Four leads leave the foot of a prosthetic hand through a channel, and the mouth of that channel has to be closed round them.

- The channel is 12 mm wide and 4.7 mm high, with square corners. The first 4 mm from the mouth is free.
- Measured from one side wall, the leads lie at 3.3, 5.3, 7.2 and 9.0 mm. They are 1.6, 1.2, 1.7 and 0.8 mm thick, and all are centred 2.35 mm up.
- The leads already carry their plugs, which do not fit through a close hole.
- As the wrist bends, the leads slide by up to 2.6 mm and must not be pinched or chafed.
- Crumbs are to be kept out, from -5 to 60 °C.
- It is fitted after the leads, by hand. 300 a year.

The plugs are on before this piece is, so it must open. A 0.4 mm slit runs from one long edge to the lead slot. The grommet is spread at the slit, laid round the leads and pushed into the channel.

Silicone spreads without tearing, stays soft at -5 °C and does not cut the insulation. The outline is the channel's own 12 × 4.7 mm, so the walls keep the slit from spreading.

One common slot of 7.6 × 2 mm takes all four leads side by side. They span 6.9 mm and the thickest is 1.7 mm, so each can slide. Four separate holes would need four slits. Between the leads, in their places, the slot stays open for grains of up to about 0.9 mm: it keeps out coarser crumbs, but not fine ones. To keep those out too, the slot must become four round holes in the leads' places, each 0.2 mm wider than its lead, and the slit one plain cut that joins them all and runs out to the long edge. It still opens for the leads, and leaves gaps of only about 0.2 mm round them.

At 2.5 mm thick it fits the free 4 mm. The shape is flat, so it is cut from sheet by laser and needs no mould.

The part in CadQuery (millimetres):

```python
"""Cable grommet. It is opened at its slit, laid round the leads and pushed into the mouth of the foot's channel, on a dab of silicone. The side wall that the leads are measured from is at x = -7, and the channel's floor at y = 0."""

import cadquery as cq

CHANNEL_X = (-7, 5)
CHANNEL_H = 4.7
GROMMET_T, GROMMET_SLOT, GROMMET_SLIT = 2.5, (7.6, 2), 0.4

(x0, x1), (long, wide), middle = CHANNEL_X, GROMMET_SLOT, sum(CHANNEL_X) / 2

slot = cq.Workplane("XY").center(middle, CHANNEL_H / 2).slot2D(long, wide).extrude(GROMMET_T)
slit = cq.Workplane("XY").center(middle, CHANNEL_H / 4).rect(GROMMET_SLIT, CHANNEL_H / 2).extrude(GROMMET_T)

grommet = (
    cq.Workplane("XY")
    .center(middle, CHANNEL_H / 2)
    .rect(x1 - x0, CHANNEL_H)
    .extrude(GROMMET_T)
    .cut(slot)
    .cut(slit)
)

result = grommet
```
